Each locker of a hospital delivery robot has to keep splashes and dust out when its door is shut. The opening is 264 mm wide and 299 mm high, with R6 corners, in a flat steel plate; the closed door's flat back lies parallel to that plate, 7 mm in front of it. Round the opening, the land that both faces share is 15 mm wide above, 14 below, 16 on the hinge side and 20 on the other. The door's electric latch still has to release, so the seal may push back with 50 N at most. Doors open many times a day, and the seal is wiped with disinfectant. Yearly need: 800.

The limit of 50 N asks for something very soft, because the seal is over a metre long. I choose polyurethane foam with a sealed skin, which presses with 2 to 3 kPa when squeezed by a quarter.

At 9.5 mm thick it closes to 7 mm, a squeeze of 26%. That leaves 2.5 mm to take up a door that hangs slightly out of true. The ring is 11 mm wide, so it keeps 3 mm inside the narrowest land. Its area is 286 x 321 − 264 x 299 = 12,900 mm², and the push 26 to 39 N.

It is cut in one piece on a steel-rule die. Strips would be cheaper in foam but leave four joints to leak and peel. The inner edge follows the opening exactly, and the outer corners have R17, so the width stays even round the bends.

The die also lays the foam's open cells bare: the skin covers only the two faces, and both cut edges lack it over their full 9.5 mm. Left bare, the ring would soak up splashes and disinfectant there and could let them through to the locker. So the inner and outer edges get a closed coat of flexible polyurethane that stands the disinfectant, about 0.05 mm thick. Closed all round, though, the ring would hold its air: squeezed from 9.5 to 7 mm, the air's pressure would rise by up to 36 kPa, which is about 460 N over the ring. So the inner edge's coat is then pierced with 22 holes of 1 mm, about 50 mm apart at half its height and 2 mm deep, to let the air out into the locker; the outer edge's coat stays whole against splashes. A little disinfectant can still get in at the holes when the ring is wiped. The coat will stiffen the ring a little, and only 11 N are left below the limit, so the push has to be measured on a coated and pierced ring, from the moment the door shuts.

The model, in CadQuery, with the holes but without the thin coat:

```python
"""Gasket. Drawn at its free thickness; the latched door squeezes it by 26%, with 26 to 39 N."""

import cadquery as cq

LOCKER_OPENING = (264, 299)
GASKET_W, GASKET_T = 11, 9.5  # skinned polyether foam of 3/8 inch, 2 to 3 kPa at 25%
# Both cut edges get 0.05 mm of flexible polyurethane, left out here; the vents are pierced after it.
VENT_D, VENT_DEEP, VENT_PITCH = 1, 2, 50

opening = (
    cq.Workplane("XY")
    .rect(*LOCKER_OPENING)
    .extrude(GASKET_T)
    .edges("|Z")
    .fillet(6)
)
part = (
    cq.Workplane("XY")
    .rect(LOCKER_OPENING[0] + 2 * GASKET_W, LOCKER_OPENING[1] + 2 * GASKET_W)
    .extrude(GASKET_T)
    .edges("|Z")
    .fillet(6 + GASKET_W)
    .cut(opening)
)

# Vents in the inner edge only; each cylinder spans the opening and makes two
side_vents = (
    cq.Workplane("YZ", origin=(0, 0, GASKET_T / 2))
    .rarray(VENT_PITCH, 1, 6, 1)
    .circle(VENT_D / 2)
    .extrude(LOCKER_OPENING[0] / 2 + VENT_DEEP, both=True)
)
end_vents = (
    cq.Workplane("XZ", origin=(0, 0, GASKET_T / 2))
    .rarray(VENT_PITCH, 1, 5, 1)
    .circle(VENT_D / 2)
    .extrude(LOCKER_OPENING[1] / 2 + VENT_DEEP, both=True)
)

result = part.cut(side_vents).cut(end_vents)
```
